Two 5 mm leads leave a motor's cover forwards through a ridge on its top. This part fills the ridge's mouth and keeps a 30 N pull on the leads away from their terminals.

Stations run back from the cover's rim, heights from the motor axis. The leads come with their plugs on and lie 3 mm to each side, 32.6 mm up. The ridge is 26 mm wide outside at 30 mm up and 19 mm at the top, 37.5 mm up. Its wall is 1.2 mm with 0.6° of draft, and its mouth slopes back at 45° from the rim. Ahead of the rim stands a metal adapter, whose rear face reaches 30 mm up. A step on it, 27 mm up, runs back to the motor's flange at 3 mm; the flange's top is at 28.2 mm. A tie 2.5 mm wide and 1 mm thick is available. The cover slides on last, from behind. We build 1,500 units a year.

The part must seal by squeeze and also hold a pull, so it is moulded in TPE, drawn along the cable holes.

Its outside follows the ridge's inside, 0.3 mm oversize, over 12 mm of length. The upper rear edges are chamfered 0.5 mm, since the cover slides on over them. The front slopes at 45°, just inside the ridge's mouth.

A foot drops into the slot between adapter and motor flange, with 0.2 mm of play. The pull ends there: 30 N on roughly 50 mm² of the adapter's face is 0.6 MPa.

The leads can't be threaded through with plugs on, so 2.5 mm slots let them be pressed in from below. The bores are 4.5 mm for a 5 mm lead, with two ribs each, 0.25 mm high, that bite the sheath. Behind, a 4.5 mm tail lies between the leads. The tie draws both on to it and bears forwards on a 1 mm shoulder.

CAD program (CadQuery, mm):

```python
"""Grommet."""

import math
import cadquery as cq

LEAD_IN = 0.5
BLOCK_TOP = 30  # above the axis
PAD_TOP = 27  # above the axis
PAD_L = 3
MOTOR_W = 56.4  # NEMA 23 flange
COVER_L = 73.5
COVER_WALL = 1.2
COVER_DRAFT = 0.6  # the walls lean in toward the closed end
RIDGE_H = 7.5
RIDGE_W = 26
RIDGE_TOP_W = 19
RIDGE_R = 2
RIDGE_NOSE = 45  # degrees
CABLE_D = 5
CABLE_Y = 3
CABLE_UP = 32.6  # above the axis
GROMMET_L = 12
GROMMET_SLOT = 2.5
GROMMET_PLAY = 0.2  # round its foot and behind the ridge's front
GROMMET_SQUEEZE = 0.3  # by the ridge
GROMMET_BORE = 4.5  # grips a lead
GRIP_RIB_H = 0.25  # ribs in each bore bite into the lead's sheath
GRIP_RIB_W = 1
GRIP_RIB_Z = (7, 10)
TAIL_L = 4.5  # the tie draws both leads on to this tail
TIE_W = 2.5
TIE_T = 1
TIE_LOOP = 4.8  # as drawn tight into the sheaths
TIE_HEAD = (4.2, 3.3, 4.5)
TIE_Z = GROMMET_L + (TIE_HEAD[2] - TIE_W) / 2


def tan(degrees):
    return math.tan(math.radians(degrees))


def ridge_section(inset):
    """The cable ridge, carried down into the cover at its own slope."""
    slope = (RIDGE_W - RIDGE_TOP_W) / 2 / RIDGE_H
    half = lambda y: RIDGE_W / 2 - slope * (y - BLOCK_TOP) - inset * math.hypot(1, slope)
    low, high = BLOCK_TOP - RIDGE_H, BLOCK_TOP + RIDGE_H - inset
    return [(-half(low), low), (half(low), low), (half(high), high), (-half(high), high)]


def ridge_form(inset):
    lean = COVER_L * tan(COVER_DRAFT)
    return (
        cq.Workplane("XY", origin=(0, 0, -COVER_L))
        .polyline(ridge_section(inset - lean)).close()
        .workplane(offset=2 * COVER_L)
        .polyline(ridge_section(inset + lean)).close()
        .loft(ruled=True)
        .edges()
        .filter(lambda e: e.Center().y > BLOCK_TOP and abs(e.Center().z) < COVER_L / 2)
        .fillet(RIDGE_R - inset)
    )


def nose():
    """What lies ahead of the grommet's sloping front, which sits just inside the ridge's."""
    low = BLOCK_TOP - GROMMET_PLAY
    return (
        cq.Workplane("YZ")
        .polyline([(low, 0), (low + 2 * RIDGE_H, 0), (low + 2 * RIDGE_H, 2 * RIDGE_H / tan(RIDGE_NOSE))])
        .close()
        .extrude(RIDGE_W, both=True)
    )


# its foot drops into the groove between adapter and motor
foot, sole, top = PAD_TOP + GROMMET_PLAY, MOTOR_W / 2, BLOCK_TOP + RIDGE_H
profile = (
    cq.Workplane("YZ")
    .polyline([
        (foot, 0), (top, 0), (top, GROMMET_L), (sole, GROMMET_L),
        (sole, PAD_L - GROMMET_PLAY), (foot, PAD_L - GROMMET_PLAY),
    ])
    .close()
    .extrude(RIDGE_W, both=True)
)
grommet = (
    ridge_form(COVER_WALL - GROMMET_SQUEEZE)
    .intersect(profile)
    .faces(">Z").edges("not <Y").chamfer(LEAD_IN)  # the cover slides on over this end
    .cut(nose())
)

# the tail between the leads, and the shoulder that the tie bears on
tail = cq.Workplane("XY", origin=(0, CABLE_UP, GROMMET_L)).box(
    2 * CABLE_Y - GROMMET_SLOT, TIE_LOOP, TAIL_L, centered=(True, True, False)
)
shoulder = cq.Workplane("XY", origin=(0, CABLE_UP, GROMMET_L)).box(
    2 * CABLE_Y + GROMMET_SLOT, TIE_LOOP + 2 * TIE_T, TIE_Z - GROMMET_L, centered=(True, True, False)
)
grommet = grommet.union(tail).union(shoulder)

ribs = (
    cq.Workplane("XZ")
    .pushPoints([(GROMMET_BORE / 2, z) for z in GRIP_RIB_Z])
    .ellipse(GRIP_RIB_H, GRIP_RIB_W / 2)
    .revolve(360, (0, 0, 0), (0, 1, 0))
)
ribbed = cq.Workplane("XY").circle(GROMMET_BORE / 2).extrude(GROMMET_L + TAIL_L).cut(ribs)
slot = cq.Workplane("XY", origin=(0, -CABLE_D, 0)).box(
    GROMMET_SLOT, 2 * CABLE_D, GROMMET_L + TAIL_L, centered=(True, True, False)
)
for x in (-CABLE_Y, CABLE_Y):  # the leads are pressed in from below
    grommet = grommet.cut(ribbed.translate((x, CABLE_UP, 0))).cut(slot.translate((x, CABLE_UP, 0)))

result = grommet
```
